The floor robot needs a front bumper that feels a touch and stops it. Measure from the front face of the base plate's flange, the centre plane and the floor, in mm.

- Two 10 mm shoulder screws (M8 thread, 13 long) slide in bushes 70 each side, 128 high. Their shoulders end 22 ahead; a 14 mm spring seats there too. The bushes' flanges, 40 wide and 25 high, stand 6 ahead.
- After 5 of travel it must stop on the flange, flat to 135 each side, 110 to 147 high.
- Slotted switches, 118 each side, 128 high: slot 5 wide, from 3 to 10 ahead. A flag at its mouth must go in by 5.
- Fixed side panels start 196.5 out. Continue their outline: bow R835, crest 48.5 ahead; corners R76, centred 145 out, 41.5 behind. That is at 36 high. By 198 high it draws in 4 at the front and sides, and from 204 high a bevel, 35° off level, takes that to 20 at 215 high; below 36 it turns in, by 5 at 15 high.
- A deck edge lies 20.5 ahead at the centre and follows the bow, 210 to 216 high. A tray's edge lies 25.5 ahead, 63 to 65.5 high.

Stay 20 off the floor. Impact: 31 kg at 0.5 m/s. 4,000 a year.

The bumper has to slide freely, trip two switches and then take the blow: ½ × 31 × 0.5² = 3.9 J. ABS is tough enough for knocks, and one moulding forms skin, bosses, stops and flags together.

The skin is 3 mm thick and ends 1 mm short of each side panel. Six ribs, 32 mm high, stand 5 mm ahead of the flange at 14, 43 and 96 mm each side, so they set the travel and pass the blow to the flange. Two 1.8 mm flags start 10 mm ahead, at the mouths of their slots, with 1.6 mm free on each side.

Plain stop ribs would be too slim for a full-speed hit on a post. At the centre it lands mostly on the two at 14 mm, each 38 mm long and on average 2.2 mm thick, which without webs would buckle at about 20 × 2300 × 28 / 38² = 0.9 kN. At 1.8 kN on the pair, skin and ribs would give about 1.5 mm and soak up only ½ × 1.8 × 1.5 = 1.35 J of the 3.9 J; the whole blow would bring about 1.5 kN on each. A post right in front of one rib brings 3 kN or more on that rib alone. So each stop rib has three cross webs, at 118, 128 and 138 mm high, each 10 mm wide and 1.8 mm thick, over its full length. Each web adds 1.8 × 10³ / 12 = 150 mm⁴ to the rib's 28, so it buckles only at about 20 × 2300 × 478 / 38² = 15 kN. It carries 3 kN at 3000 / 102 = 29 MPa; ABS bears about 42 MPa, or 4.3 kN on the rib. The webs clear the bushes' flanges by 0.9 mm. Stiffer ribs also take a harder blow. Whether the blow on a single rib stays below 4.3 kN, a first moulding must show, driven at full speed against a post in front of each rib.

Bosses 15 mm across take M8 threaded inserts for the shoulder screws. Four upright ribs stiffen the front. The top bevels back to a short ledge that still clears the deck edge by 1 mm at full travel. The foot turns in by about 3 mm and stays 24 mm off the floor. The part is drawn forward, so bosses, ribs and flags all point along the pull.

The model, in CadQuery:

```python
"""Bumper. x runs across from the centre plane, the front faces -y, z is up from the floor. The flange's front face lies at y = -172.5."""

from math import cos, radians, sin, tan
import cadquery as cq

SIDES = (1, -1)
WALL = 3
RIB = 1.8
DRAFT = 1
SEAM = 0.5
CORNER_R, ROOT_R = 1.5, 0.5  # inside corners of mouldings: between walls, and at the roots of ribs and bosses
BASE_FRONT, BASE_HALF, BASE_CURVES = -221, 227.5, (11, 76, 80, 520, 0)
TURN_IN_Z, TURN_IN = 36, 5  # the lower edge turns in toward the floor
BASE_ROWS = [(15, BASE_FRONT + TURN_IN, BASE_HALF - TURN_IN, BASE_HALF - TURN_IN, 186), (TURN_IN_Z, BASE_FRONT, BASE_HALF, BASE_HALF, 186), (198, -217, 223.5, 224, 186),
             (252, -216, 216, 223, 186), (292, -215, 208.5, 209.5, 179)]  # z, front, half width at two places along the sides, back; the bumper keeps only the front
WAIST_END, POCKET_START, POCKET_R = 85, 128, 26
BUMPER_FOOT = 24
BEVEL_TOP, BEVEL_IN, BEVEL_ANGLE, LEDGE_IN = 215, 20, 35, 22
BUMPER_SEAM = 196
SLOT_END = -7
BASE_PLATE_FRONT = -172.5
GUIDE_X, GUIDE_Z, BUMPER_TRAVEL, FLAG_X, BUTTS_X = 70, 128, 5, 118, (14, 43, 96)
WEB_WIDE, WEBS_Z = 10, (118, 128, 138)  # cross webs of the stop ribs
SHOULDER_LONG, SHOULDER_THREAD = 45, 13  # ISO 7379
LINEAR_LONG = 29
LINEAR_FLANGE = 6
BUMPER_BOSS_Y = BASE_PLATE_FRONT - LINEAR_FLANGE + LINEAR_LONG - SHOULDER_LONG


def slope(degree):
    return tan(radians(degree))


def figure(*points):
    """A flat outline through points (u, v); a third number rounds that corner."""
    spots, rounds = [cq.Vector(*p[:2]) for p in points], []
    for k, (point, here) in enumerate(zip(points, spots)):
        if len(point) == 2 or not point[2]:
            rounds.append([here])
            continue
        back, on = (spots[k - 1] - here).normalized(), (spots[(k + 1) % len(spots)] - here).normalized()
        half, r = back.getAngle(on) / 2, point[2]
        rounds.append([here + back * (r / tan(half)), here + (back + on).normalized() * (r / sin(half) - r), here + on * (r / tan(half))])
    edges = []
    for this, following in zip(rounds, rounds[1:] + rounds[:1]):
        if len(this) == 3:
            edges.append(cq.Edge.makeThreePointArc(*this))
        if (this[-1] - following[0]).Length > 1e-5:
            edges.append(cq.Edge.makeLine(this[-1], following[0]))
    return cq.Wire.assembleEdges(edges)


def both(*half):
    """Points of one side and, in turn, their mirror images."""
    return [*half, *[(-p[0], *p[1:]) for p in reversed(half)]]


def plan(front, half, curves, back, inset=0):
    """A cover seen from above: a bow, two corners and two flanks. back is a y, or the points of the left side."""
    bow, corner, turn, flank, splay = curves
    a, b, c = (sin(radians(angle)) for angle in (bow, turn, 90 - splay))
    radii = [r - inset for r in ((half - corner * (b - a) - flank * (c - b)) / a, corner, flank)]
    reach = [r * slope(angle / 2) for r, angle in zip(radii, (2 * bow, turn - bow, 90 - splay - turn))]
    points = [(0, front + inset - radii[0] * (1 / cos(radians(bow)) - 1), radii[0])]
    for k, heading in ((1, bow), (2, turn)):
        step = reach[k - 1] + reach[k]
        points.append((points[-1][0] + step * cos(radians(heading)), points[-1][1] + step * sin(radians(heading)), radii[k]))
    tail = back if isinstance(back, list) else [(points[-1][0] + (back - points[-1][1]) * slope(splay), back)]
    return figure(points[0], *both(*points[1:], *tail))


def lofted(*rows):
    """A solid through rows (height, outline)."""
    wires = [outline.moved(cq.Location((0, 0, height))) for height, outline in rows]
    return cq.Workplane(obj=cq.Solid.makeLoft(wires, True))


def along_z(outline, z0, z1):
    wire = outline.moved(cq.Location((0, 0, z0)))
    return cq.Workplane(obj=cq.Solid.extrudeLinear(wire, [], cq.Vector(0, 0, z1 - z0)))


def rod(d, z0, z1, draft=0):
    """A round bar on the z axis, d across at z0, that widens toward z1 by its draft."""
    foot, high = cq.Vector(0, 0, z0), z1 - z0
    if draft:
        return cq.Solid.makeCone(d / 2, d / 2 + high * slope(draft), high, foot)
    return cq.Solid.makeCylinder(d / 2, high, foot)


def round_corners(body, radius):
    """Rounds the sharp inside corners of a moulding."""
    solid, sides = body.val(), {}
    for face in solid.Faces():
        for edge in face.Edges():
            sides.setdefault(edge.hashCode(), []).append((edge, face.normalAt(edge.positionAt(0.5))))

    def hollow(edge, one, other):
        """At an inside corner, a small step square to the corner's bisector ends in the material."""
        if one.cross(other).Length < sin(radians(20)):
            return False
        return solid.isInside(edge.positionAt(0.5) + (one - other).normalized() * 0.02)

    edges = [faces[0][0] for faces in sides.values() if len(faces) == 2 and hollow(*faces[0], faces[1][1])]
    return body.newObject(edges).fillet(radius)


def rib(wide, long, tip, deep):
    """A rib that runs from its tip toward the front, wide along x at the tip, drafted toward its root."""
    grow = 2 * deep * slope(0.55)
    return (
        cq.Workplane("XZ", origin=tip)
        .rect(wide, long)
        .workplane(offset=deep)
        .rect(wide + grow, long + grow)
        .loft(ruled=True)
        .val()
    )


def base_body(inset=0):
    sink = inset / cos(radians(BEVEL_ANGLE))
    rows = [(z, plan(front, waist, BASE_CURVES, [(waist - inset, WAIST_END), (pocket - inset, POCKET_START),
                                                 (pocket - inset, back - inset, POCKET_R - inset), (150, back + 3 - inset)], inset))
            for z, front, waist, pocket, back in BASE_ROWS]
    bevel = lofted(*[(BEVEL_TOP - drop - sink, plan(BASE_FRONT, BASE_HALF, BASE_CURVES, 20, BEVEL_IN - drop / slope(BEVEL_ANGLE))) for drop in (29, 0)])
    slot = along_z(figure(*both((260, -260), (260, SLOT_END + inset + 1.5), (150, SLOT_END + inset - 2.5))), BEVEL_TOP - 25 - sink, 300)
    return lofted(*rows).cut(slot.cut(bevel))


def base_skin():
    ledge = along_z(plan(BASE_FRONT, BASE_HALF, BASE_CURVES, SLOT_END + 10, LEDGE_IN), 200, 300)
    return base_body().cut(base_body(WALL)).cut(ledge)


guides = [cq.Plane.named("XZ", (s * GUIDE_X, BUMPER_BOSS_Y, GUIDE_Z)).location for s in SIDES]
bumper = base_skin().intersect(
    cq.Workplane(origin=(SEAM - BUMPER_SEAM, -240, BUMPER_FOOT))
    .box(2 * (BUMPER_SEAM - SEAM), 140, 230 - BUMPER_FOOT, centered=False)
)
bumper = round_corners(bumper, CORNER_R)

# Guide bosses, stop ribs, switch flags and stiffening ribs
mid_wall = base_body(WALL / 2)
inside = [rod(15, 0, 30, DRAFT).moved(guide) for guide in guides]
for s in SIDES:
    inside += [rib(RIB, 32, (s * x, BASE_PLATE_FRONT - BUMPER_TRAVEL, GUIDE_Z), 45) for x in BUTTS_X]
    inside.append(rib(RIB, 14, (s * FLAG_X, BASE_PLATE_FRONT - BUMPER_TRAVEL - 5, GUIDE_Z), 45))
    inside += [rib(RIB, 150, (s * x, y, 112), 16) for x, y in ((35, -208), (145, -197))]
bumper = bumper.union(cq.Workplane(obj=cq.Compound.makeCompound(inside)).intersect(mid_wall))
bumper = round_corners(bumper, ROOT_R)

# Cross webs keep the stop ribs from buckling; a blow only presses on them, so their roots stay sharp
webs = [rib(WEB_WIDE, RIB, (s * x, BASE_PLATE_FRONT - BUMPER_TRAVEL, z), 45) for s in SIDES for x in BUTTS_X for z in WEBS_Z]
bumper = bumper.union(cq.Workplane(obj=cq.Compound.makeCompound(webs)).intersect(mid_wall))
for guide in guides:
    bumper = bumper.cut(rod(9, -1, 12.5).moved(guide)).cut(rod(8.6, 0, SHOULDER_THREAD + 5, -DRAFT).moved(guide))

result = bumper
```
